- Front cover of a mobile robot's leading end, through which a safety laser scanner must see without a window. Orange throughout.
- Datum: x from the centreline, z from the floor, depth from the nose.
- Scanner: axis 65 deep, beam at z 107, sweeping 70° to each side. Keep 12 mm free above and below the beam.
- A steel guard round the scanner, 94 wide, starts 19 deep and rises to z 146; a tab on it, 56 wide, carries the switch and rises to z 202. The guard is open for the beam from z 92 to 122, back to 60 deep. Don't touch it: it takes knocks.
- Seat: a bowed fascia (R840) 10 deep, which may be opened behind the panel. Half width available 170 at z 60, 213 at z 127; a switch knob, 34 across, at (0, 180); an emergency stop, 43 across, at (140, 181).
- Fixing: four 2.9 mm tapping screws from behind at x ±140, z 80 and 136.
- No view from the slot into the robot's inside beside the guard.
- One per robot, 1,000 a year.

At 70° the beam leaves the bowed face about 144 mm from the centre. The slot is 320 wide, which leaves 16 mm at each end for the beam's own width, and 30 high.

A bare slot would show the robot's inside, so the panel carries its own funnel. Its 2.5 mm walls run back from the slot along the edges of the sweep and close the space above, below and beside the beam. They narrow by 1° per side for the mould and still leave nearly 14 mm above and below it. They stop 1.5 mm short of the guard's front, so the two don't touch. Beside the guard the mould's 3.5° lean widens the gap to 4 mm where the side walls end, and the robot's inside shows through a slit on each side, which also runs forward along the guard through the funnel's roof and floor: the panel as drawn misses that need. A lip on the panel, 1.5 mm thick and 1.5 mm clear of the back of the guard's opening, could cover the slit from within, but would stand 57 deep, only 9 mm behind the beam's edge, where the side walls leave 13 for the beam's width. So the cure is asked of the guard's designer: before the panel is made, the guard must get a C of black foam on each side, 15 mm thick, from z 78 to 136 and from 19 to 70 deep, open to the front from z 88 to 126, back to 64 deep. It covers the slit from above, behind and below and stays nearly 2 mm clear of the panel.

The rest is a shallow tray with 2.5 mm walls, bowed to stay half a millimetre behind the nose. Screw bosses stand above and below the funnel.

Panel and funnel are one injection moulding in coloured ABS; a separate funnel would need its own tool and fixings.

The part in build123d (millimetres):

```python
"""Scanner panel. y is measured from the robot's middle and the nose is at y = -440; SCANNER_Y and FENDER_YS are written without their minus."""

import functools
import math
from build123d import *

SIDES = (1, -1)
CORNERS = [(a, b) for b in SIDES for a in SIDES]
HALF_W, HALF_L = 340, 440
END_R, CORNER_R, SIDE_TAPER = 850, 130, 2
SHELL_Z1 = 214
SHELL_WALL = 4
DRAFT, SHUT_OFF = 0.6, 3.5  # the second is the lean of faces along which a mould's halves shut on each other
RECESS = 10
PANEL_FILLET = 1.25
PANEL = [(166, 60), (208, 127), (180, 157)]
PANEL_FACE, PANEL_WALL = 0.5, 2.5
PANEL_SCREWS = [(a * 140, z) for z in (80, 136) for a in SIDES]
BOSS_D = 6.6
PILOT_D = 2.3
FLOOR = 32
SCANNER_Y = 375
SCANNER_FOOT_T = 8
SCAN_HEIGHT = 67
SCAN_ANGLE = 70
SCANNER_Z = FLOOR + SCANNER_FOOT_T
SCAN_Z, SCAN_SLOT, SCAN_APEX = SCANNER_Z + SCAN_HEIGHT, (320, 30), SCANNER_Y - 13  # the slot's back walls meet behind the axis, to pass the beam's width
FENDER_W = 94
FENDER_YS = (340, 421)
FENDER_TOP = 146
FENDER_PLAY = 1.5


def polar(r, angle):
    return r * math.cos(math.radians(angle)), r * math.sin(math.radians(angle))


def corner_centre():
    """Centre of the corner that touches both the tapered side and the bowed end."""
    slope, x0, y0, r = math.tan(math.radians(SIDE_TAPER)), HALF_W - CORNER_R / math.cos(math.radians(SIDE_TAPER)), HALF_L - END_R, END_R - CORNER_R
    a, b, c = 1 + slope**2, x0 * slope + y0, x0**2 + y0**2 - r**2
    y = (b + math.sqrt(b * b - a * c)) / a
    return Vector(x0 - slope * y, y)


def end_y(x, inset=0):
    return END_R - HALF_L - math.sqrt((END_R - inset) ** 2 - x**2)


def across(y):
    """The upright plane at y, with x and z as its axes; it faces -y."""
    return Plane.XZ.offset(-y)


def both_halves(points):
    return [*points, *((-x, z) for x, z in reversed(points))]


def plan(inset=0, taper=SIDE_TAPER):
    """The body seen from above."""
    centre, r = corner_centre(), CORNER_R - inset
    side = centre + Vector(polar(r, taper))
    end = centre + (centre - Vector(0, HALF_L - END_R)).normalized() * r
    middle = centre + ((side + end) / 2 - centre).normalized() * r
    with BuildSketch() as outline:
        with BuildLine():
            for a, b in CORNERS:
                Line((a * (side.X + side.Y * math.tan(math.radians(taper))), 0), (a * side.X, b * side.Y))
                ThreePointArc(*((a * p.X, b * p.Y) for p in (side, middle, end)))
            for b in SIDES:
                ThreePointArc((end.X, b * end.Y), (0, b * (HALF_L - inset)), (-end.X, b * end.Y))
        make_face()
    return outline.sketch


@functools.cache
def hull(inset):
    """All that lies further in than inset, from below the floor to above the cover. In the recess its sides lean as a shut-off."""
    with BuildPart() as part:
        with BuildSketch(Plane.XY.offset(-40)):
            add(plan(inset, SHUT_OFF if inset > SHELL_WALL else SIDE_TAPER))
        extrude(amount=340, dir=(0, 0, 1))
    return part.part


def peg(x, z, d, y0, y1):
    """A boss or core pin along y, d across at y0 and narrowing toward y1."""
    with BuildPart() as part:
        with BuildSketch(across(y0)):
            with Locations((x, z)):
                Circle(d / 2)
        extrude(amount=y0 - y1, taper=DRAFT)
    return part.part


def seam(part, first, second):
    """The edges of a part along which the skins of two bodies meet."""
    skins = first.shell(), second.shell()
    return [e for e in part.edges() if all(skin.distance_to(e @ 0.5) < 0.01 for skin in skins)]


@functools.cache
def panel_body(wall=0):
    with BuildPart() as part:
        with BuildSketch(across(-395)) as outline:
            Polygon(*both_halves(PANEL), align=None)
            if wall:
                offset(amount=-wall, kind=Kind.INTERSECTION)
            fillet(outline.vertices(), 12 - wall)
        extrude(amount=55, taper=1.5)
        with BuildSketch(Plane.XY):
            with Locations((0, END_R - HALF_L)):
                Circle(END_R - PANEL_FACE - wall)
        extrude(amount=SHELL_Z1, mode=Mode.INTERSECT)
        fillet(part.faces().sort_by(SortBy.AREA)[-2:].filter_by(GeomType.CYLINDER)[0].edges(), 7 - wall)
    return part.part


@functools.cache
def panel_room():
    """The inside of an orange panel, less its bosses."""
    with BuildPart() as part:
        add(panel_body(PANEL_WALL))
        for x, z in PANEL_SCREWS:
            add(peg(x, z, BOSS_D, end_y(x), end_y(x) + 16), mode=Mode.SUBTRACT)
        add(hull(RECESS))
        for x, z in PANEL_SCREWS:
            add(peg(x, z, PILOT_D, end_y(x) + 16, end_y(x, 2.5)))
    return part.part


@functools.cache
def scan_funnel(wall=0):
    """The fan that the scanner's beam sweeps, or the outside of its walls."""
    apex, reach = wall / math.sin(math.radians(SCAN_ANGLE)) - SCAN_APEX, SCAN_SLOT[0]
    with BuildPart() as part:
        slot = drafted_box(*(size + 2 * wall for size in SCAN_SLOT), SCAN_Z, 3 + wall, -HALF_L - 1, 10 - SCAN_APEX)
        add(slot)
        with BuildSketch():
            Polygon((0, apex), *((-a * reach, apex - reach / math.tan(math.radians(SCAN_ANGLE))) for a in SIDES), align=None)
        fan = extrude(amount=SHELL_Z1, dir=(0, 0, 1), mode=Mode.PRIVATE)
        add(fan, mode=Mode.INTERSECT)
        fillet(seam(part, slot, fan), PANEL_FILLET + wall)
    return part.part


@functools.cache
def scanner_panel_room():
    """The space behind the panel: round its funnel, which stops short of the scanner's guard."""
    half, front = FENDER_W / 2 + FENDER_PLAY, -FENDER_YS[1] - FENDER_PLAY
    with BuildPart() as part:
        add(panel_room())
        add(scan_funnel(PANEL_WALL), mode=Mode.SUBTRACT)
        fillet(seam(part, panel_body(PANEL_WALL), scan_funnel(PANEL_WALL)), PANEL_FILLET)
        with BuildSketch(Plane.XY.offset(PANEL[0][1] + 10)) as outline:
            Polygon(*both_halves([(half, front), (half - (front + FENDER_YS[0]) * math.tan(math.radians(SHUT_OFF)), -FENDER_YS[0])]), align=None)
            fillet(outline.vertices().group_by(Axis.Y)[0], 4)
        extrude(amount=FENDER_TOP - PANEL[0][1] - 10, dir=(0, 0, 1))
    return part.part


def drafted_box(width, height, z, radius, y0, y1, draft=1):
    with BuildPart() as part:
        with BuildSketch(across(y0)):
            with Locations((0, z)):
                RectangleRounded(width, height, radius)
        extrude(amount=y0 - y1, taper=draft)
    return part.part


with BuildPart() as part:
    add(panel_body())
    add(scan_funnel(PANEL_WALL) & hull(RECESS))
    add(scan_funnel(), mode=Mode.SUBTRACT)
    fillet(seam(part, panel_body(), scan_funnel()), PANEL_WALL)
    add(scanner_panel_room(), mode=Mode.SUBTRACT)

result = part.part
```
